People open a 1,681 high fridge door by its left edge, at whatever height suits them, with up to 70 N; that edge must also close the door's side against the foam poured inside. Measured in from the edge and back from the door's face, the 0.8 steel front skin begins 16 in and must be lapped from behind, a plastic rear frame lies 70 back, and a lock pocket begins 46.5 in; nothing may stand out past the edge or the face. The door can be turned over to hang on the other side, the edge gets wiped with 70% ethanol, we make 2,000 doors a year, and we cannot mould anything longer than about half a metre.

A handhold at every height means one constant section over the full 1,681. That is too long for our mouldings but natural for an extrusion, and it works equally well with the door turned over. I chose 6063-T6 with walls of 2 to 2.8, powder coated.

The front runs 16 in from the edge, flush with the steel skin, then steps back 0.8 and laps 10 behind it for gluing. At the edge a lip turns 24 back and ends in a round bead of 4, which is kind to the fingers. Between the bead and the back of the recess there is 20 for them. The recess wall then slants out again to meet the rear frame, so the foam is shut in.

A hand 80 wide pulling 70 N on the bead bends the front wall where it meets the recess: 70 x 22 = 1,540 N mm over 80 x 2² / 6 = 53 mm³ gives 29 MPa. The alloy yields at about 170.

The model, in OpenSCAD:

```openscad
// Grip.

$fn = 96;

T = 0.8;
DOOR_H = 1681;
DOOR_T = 70;
GRIP_W = 16;
GRIP_BACK = [[26, T], [26, 46], [GRIP_W, 58], [GRIP_W, DOOR_T]];
GRIP_LIP = 24;
GRIP_BEAD = 2;
GRIP_SECTION = [
    [0, 2], [2, 0], [GRIP_W, 0], [GRIP_W, T],
    each GRIP_BACK,
    [14, DOOR_T], [14, 57.3], [24, 45.3], [24, 2.8],
    [2, 2.8], [2, GRIP_LIP], [0, GRIP_LIP]
];

linear_extrude(height = DOOR_H)
    union() {
        polygon(GRIP_SECTION);
        translate([GRIP_BEAD, GRIP_LIP])
            circle(r = GRIP_BEAD);
    }
```
